Above a heated glue valve stands a threaded M6 rod, 350 mm long, whose lower end limits the valve's stroke; this part steadies it from an upright plate 40 mm behind the rod's axis, gives two M6 nuts a seat to lock it about 200 mm below its top, and guides an 8 mm air pipe that rises 27 mm to the rod's right. Above these nuts the rod also carries a nylon sleeve, 90 mm long and 8 g, and two further M6 nuts. The plate has two M4 threads, 20 mm above the lower nut's seat, one straight behind the rod and one 20 mm to the right. The glue barrel leaves 24 mm free to the left of the rod's axis and a valve bracket 43 mm to the right, and the head accelerates sideways at up to 95 m/s²; 120 a year.

A shelf with one upright leg does all of this, so it is a single bend in 3 mm stainless 304. Next to the heated barrel the steel needs no coat; it is only tumbled.

The 200 mm of rod above the shelf weigh about 0.036 kg, and the sleeve and the two further nuts about 0.013 kg, so at 95 m/s² they pull with 4.7 N. At a 100 mm lever that is 0.47 N m, which twists the 51 mm wide shelf with about 3 MPa of shear.

The shelf reaches 51 mm out from the plate, 11 mm past the rod, so the nuts sit fully on it. It extends 12 mm to the left of the rod and 39 mm to the right, inside both neighbours. The rod's hole is 7.5 mm: the valve sets the rod's position, and the nuts clamp it without pushing it aside. The pipe gets a 10 mm hole. The leg is 30 mm high with two 4.5 mm holes.

The model, in build123d:

```python
"""Mast bracket; the mast is the threaded rod.

x runs to the right, y to the back and z up. The rod's axis is at x = 14, y = 452, and the lower nut's seat at z = 1040.
"""

from build123d import *

BACK = Vector(0, 1, 0)
UP = Vector(0, 0, 1)
FRONT = -BACK
CUT = Mode.SUBTRACT
CLEAR = {3: 3.4, 4: 4.5, 5: 5.5, 6: 6.6}
BRACKET_T = 3
SADDLE_TOP = 34
BEAM_Y = 590
CARRIAGE_T = 10
CARRIAGE_Y = BEAM_Y - SADDLE_TOP - CARRIAGE_T
Z_GAP = 46
PLATE_T = 8
PLATE_BACK = CARRIAGE_Y - Z_GAP
PLATE_FRONT = PLATE_BACK - PLATE_T
HEAD_Y = 452
VALVE_X = 14
MAST_Z = 1040
MAST_X = VALVE_X
MAST_SCREWS = [(14, 1060), (34, 1060)]
FEED_X = 41


def upright(points, y):
    return [(x, y, z) for x, z in points]


def rods(points, way, d, length, mode=Mode.ADD):
    with Locations(*[Plane(p, z_dir=way) for p in points]):
        Cylinder(d / 2, length, align=(Align.CENTER, Align.CENTER, Align.MIN), mode=mode)


def holes(points, way, d, depth):
    rods(points, way, d, depth, CUT)


def prism(sketch, ends, plane=Plane.XY, mode=Mode.ADD):
    extrude(plane.offset(min(ends)) * sketch, amount=abs(ends[1] - ends[0]), dir=plane.z_dir, mode=mode)


def folded(points, t):
    """Section of bent sheet. The points run along one face, the metal lies to their left, the inside radius is t."""
    points = [Vector(*p) for p in points]
    ways = [(b - a).normalized() for a, b in zip(points, points[1:])]
    lefts = [UP.cross(w) for w in ways]
    other = [p + (a + b) * (t / (1 + a.dot(b))) for p, a, b in zip(points, [lefts[0], *lefts], [*lefts, lefts[-1]])]
    with BuildSketch() as sketch:
        Polygon(*points, *reversed(other), align=None)
        for k in range(1, len(points) - 1):
            inner, outer = (other[k], points[k]) if ways[k - 1].cross(ways[k]).Z > 0 else (points[k], other[k])
            fillet(sketch.vertices().sort_by_distance(inner)[0], t)
            fillet(sketch.vertices().sort_by_distance(outer)[0], 2 * t)
    return sketch.sketch


with BuildPart() as part:
    prism(folded([(HEAD_Y - 11, MAST_Z), (PLATE_FRONT, MAST_Z), (PLATE_FRONT, MAST_Z + 30)], BRACKET_T), (MAST_X - 12, FEED_X + 12), Plane.YZ)
    holes(upright(MAST_SCREWS, PLATE_FRONT), FRONT, CLEAR[4], BRACKET_T)
    holes([(MAST_X, HEAD_Y, MAST_Z)], UP, 7.5, BRACKET_T)
    holes([(FEED_X, HEAD_Y, MAST_Z)], UP, 10, BRACKET_T)

result = part.part
```
